A breaker's opening springs hang from a square steel tube, 50 mm outside with 3 mm walls. An M12 adjusting rod passes straight through the tube at each spring, with a nut on either face, and the nuts are tightened against each other to about 20 kN; the spring itself pulls with 1.7 kN at most. Design the piece inside the tube that lets the nuts be tightened without crushing it. The holes in the tube can be cut to suit. There are three in each breaker, 1,200 a year, indoors.

The clamping force matters here, not the spring: 20 kN would bend 3 mm walls inward. A plain sleeve as long as the tube is deep, 50 mm, carries it from nut to nut. I make it 20 mm outside, a little more than the 18 mm across a nut's flats, so the nut lands on it. The 13 mm bore clears the M12 rod by 1 mm. The ring between them has 181 mm², which puts it at 110 MPa, less than half the yield of S235. It is sawn from tube and needs no other machining, provided both cuts are square and the length matches the tube, so that the ends lie flush. It must be welded in, though: it fills a 20 mm hole in either wall, and the spring could pull sleeve and nuts together through holes of that size. Chamfer the holes 2 mm on the outside, weld round both ends and grind the welds flush for the nuts. Even one of these welds then carries the spring's 1.7 kN at about 14 MPa.

The part in OpenSCAD (millimetres):

```openscad
// Anchor sleeve.

$fn = 96;

ANCHOR_BAR = 50;
ANCHOR_SLEEVE = [20, 13];

eps = 0.01;

module tube(outside, bore, length) {
    difference() {
        cylinder(d = outside, h = length);
        translate([0, 0, -eps])
            cylinder(d = bore, h = length + 2 * eps);
    }
}

tube(ANCHOR_SLEEVE[0], ANCHOR_SLEEVE[1], ANCHOR_BAR);
```
